In a jack's overload valve a 4 mm ball shuts a 2.5 mm hole against oil at 56.5 MPa. Design the piece between that ball and its spring.

Distances run back from the ball's centre. The valve sits at the end of a 12.5 mm bore with the usual 118-degree drilled floor, whose cone starts at the bore's wall 1.4 mm back. The spring is 11.5 mm outside, of 2.2 mm wire, and when set it reaches from 5.4 to 27.4 mm, where an adjusting screw's flat face holds it. It must stand straight. The ball may lift no more than 1.5 mm, so that it finds its seat again, and the oil must get past your part on its way out.

The force is the pressure on the hole, 277 N. Everything runs in clean hydraulic oil. One per valve, 2,000 a year.

The piece is a button with a stem, turned from quenched and tempered C45, since the ball presses on it with 277 N over a small ring. It needs no plating in oil.

A 90-degree dimple, 1.6 mm deep, centres the ball. The button is 11.5 mm across, the same as the spring, and leaves 0.5 mm all round in the bore. That ring is 19 mm², nearly four times the area of the 2.5 mm hole, so the valve's seat governs the flow.

The front rim has a 2 mm chamfer. Without it the rim would all but touch the drilled floor and could hold the ball off its seat; with it the gap is about 1.3 mm.

The stem is 6.5 mm, inside a spring of 7.1, and keeps the spring straight. It is 20.5 mm long against the spring's 22, so it meets the screw after 1.5 mm and stops the lift.

The model, in CadQuery:

```python
"""Spring seat.

The origin is in the face that the spring bears on, 5.4 behind the ball's centre, and z runs toward the ball.
The constants in Y are places along the bore, from the middle of the valve's block.
"""

import cadquery as cq
from math import radians, sqrt, tan

BASE_W = 126
RELIEF_X, RELIEF_Z = 2, -24
POINT = tan(radians(31))  # a drill's point, for each mm of radius
SIDE_Y = -BASE_W / 2
ACROSS = (0, 1, 0)
PASSAGES = {  # mouth, way, drill, depth
    "overload": ((RELIEF_X, SIDE_Y, RELIEF_Z), ACROSS, 12.5, 53),
    "overload seat": ((RELIEF_X, SIDE_Y, RELIEF_Z), ACROSS, 2.5, -SIDE_Y),
}
RELIEF_BALL = 4
BALL_LIFT = 1.5
RELIEF_SPRING_Y, RELIEF_SPRING_L, DIMPLE = -14, 22, 1.6


def seat(passage, hole, ball=0):
    """Depth of the edge where a hole leaves a passage's floor, or of the centre of a ball that lies on it."""
    d, depth, r = *PASSAGES[passage][2:4], PASSAGES[hole][2] / 2
    return depth + (d / 2 - r) * POINT - (sqrt(ball**2 / 4 - r**2) if ball else 0)


RELIEF_Y = SIDE_Y + seat("overload", "overload seat", RELIEF_BALL)

top, tip = round(RELIEF_Y - RELIEF_BALL / sqrt(2) + DIMPLE - RELIEF_SPRING_Y, 2), BALL_LIFT - RELIEF_SPRING_L
stem = cq.Workplane("XY").circle(6.5 / 2).extrude(tip).faces("<Z").edges().chamfer(0.5)
button = (
    cq.Workplane("XY")
    .circle(11.5 / 2)
    .extrude(top)
    .faces(">Z")
    .edges()
    .chamfer(2)  # stays 1.3 off the floor of its bore
    .union(stem)
    .cut(cq.Workplane(obj=cq.Solid.makeCone(0, DIMPLE, DIMPLE, pnt=cq.Vector(0, 0, top - DIMPLE))))
)

result = button
```
